Behind the motor on a robot's turntable, the harness comes up through the deck and leaves to both sides in conduits. This part is the top, front and sides of the box over that spot. A curved rear wall of 2 mm steel, inside radius 175, is already there and reaches 74 above the deck.

From the turntable's axis and the deck's surface:
- The slot in the deck is centred 134 behind the axis, 76 across and 40 front to back.
- The foot of the motor's pedestal ends 90 behind the axis.
- A 6 mm foam strip on the deck seals the lower edge.
- Each side takes a conduit gland with an M40 thread, a Ø52 flange outside and a nut 46 across flats inside.

Leads of 11 mm go out through the gland holes with their plugs on. A plug is 31 across its corners, and one lead is already through when the next plug follows. Splashes and spatter; conduits get pulled by hand. 300 a year.

One blank of 2 mm DC01 makes top, front and both sides: laser cut, with three flanges folded down, then welded to the rear wall and powder coated with it. The two front corners are welded shut as well.

The front stands 92 behind the axis, clear of the pedestal. The sides spread at 31° either way, so the box covers the slot and each conduit leaves outward. The flanges are 70 deep and stop 4 mm above the deck, which squeezes the 6 mm foam by a third.

The gland holes are Ø40.5, 140 from the axis and 36 above the deck. A plug of 31 in that hole leaves only 9 mm, too little for the 11 mm lead already through. A notch 12 wide, reaching down to 24 from the hole's centre, brings the room to 13 mm. Its corners lie within 25 mm of the centre, so the gland's Ø52 flange still covers them.

The part in build123d (millimetres):

```python
"""Cable box hood. Its two front corners are welded shut along with the wall.
The turntable's axis is z, the deck's surface lies at z = 298, and behind the axis is -x."""

import math
from build123d import *

TABLE_R = 175
DECK = 298
HOOD_ANGLE = 31
HOOD_FRONT = -92
HOOD_TOP = 372
HOOD_T = 2
HOOD_GLAND_R = 140
HOOD_GLAND_Z = 334
HOOD_GAP = 4
HOOD_NOTCH = (12, 24)


def polar(r, angle):
    return r * math.cos(math.radians(angle)), r * math.sin(math.radians(angle))


def on_y(y, way=-1, x=0, z=0):
    return Plane((x, y, z), x_dir=(1, 0, 0), z_dir=(0, way, 0))


def on_z(z, way=1, x=0, y=0):
    return Plane((x, y, z), x_dir=(1, 0, 0), z_dir=(0, 0, way))


def rounded(points):
    """A closed outline through (x, y) or (x, y, corner radius) points."""
    face = Face(Wire.make_polygon([p[:2] for p in points]))
    for p in points:
        if len(p) > 2:
            face = face.fillet_2d(p[2], [face.vertices().sort_by_distance((*p[:2], 0))[0]])
    return face if face.normal_at().Z > 0 else -face


def hood_side(side):
    """The outer face of a side of the cable box: x runs outward along it, z is its normal."""
    angle = 180 - side * HOOD_ANGLE
    return Plane((0, 0, HOOD_GLAND_Z), x_dir=(*polar(1, angle), 0), z_dir=(*polar(1, angle - side * 90), 0))


HOOD_BEND, HOOD_SIDE_START, HOOD_FRONT_HALF, HOOD_GLAND_D = 2 * HOOD_T, 110, 52.5, 40


def hood_top(inset=HOOD_BEND, r=TABLE_R):
    """The cable box from above: by default, the flat of its top between the three bends."""
    with BuildSketch() as top:
        Circle(r)
        tip = inset / math.sin(math.radians(HOOD_ANGLE))
        with Locations((-tip, 0)):
            Polygon((0, 0), polar(250, 180 - HOOD_ANGLE), polar(250, 180 + HOOD_ANGLE), align=None, mode=Mode.INTERSECT)
        with Locations((HOOD_FRONT - inset, 0)):
            Rectangle(200, 400, align=(Align.MIN, Align.CENTER), mode=Mode.SUBTRACT)
    return top.sketch


def gland_hole():
    """The hole of a box gland, with its notch toward -y; the gland's flange covers both."""
    width, reach = HOOD_NOTCH
    with BuildSketch() as hole:
        Circle(HOOD_GLAND_D / 2 + 0.25)
        with Locations((0, -reach / 2)):
            Rectangle(width, reach)
        fillet(hole.vertices().filter_by(lambda v: v.Y < -1), 1.5)
    return hole.sketch


height = HOOD_TOP - DECK - HOOD_GAP
flange = rounded([(0, -height), (0, 0, HOOD_BEND), (-HOOD_BEND - 0.01, 0), (-HOOD_BEND - 0.01, -HOOD_T), (-HOOD_T, -HOOD_T, HOOD_T), (-HOOD_T, -height)])
with BuildPart() as part:
    extrude(on_z(HOOD_TOP) * hood_top(), amount=-HOOD_T)
    extrude(on_y(0, x=HOOD_FRONT, z=HOOD_TOP) * flange, amount=HOOD_FRONT_HALF, both=True)
    for side in (1, -1):
        face = hood_side(side)
        start = face.origin + face.x_dir * HOOD_SIDE_START + Vector(0, 0, HOOD_TOP - HOOD_GLAND_Z)
        section = Plane(start, x_dir=face.z_dir, z_dir=face.z_dir.cross(Vector(0, 0, 1)))
        extrude(section * flange, amount=TABLE_R - 0.1 - HOOD_SIDE_START, dir=face.x_dir)
        extrude(face.location * Pos(HOOD_GLAND_R, 0, 1) * Rot(0, 0, 180 * (side < 0)) * gland_hole(), amount=HOOD_T + 2, dir=-face.z_dir, mode=Mode.SUBTRACT)

result = part.part
```
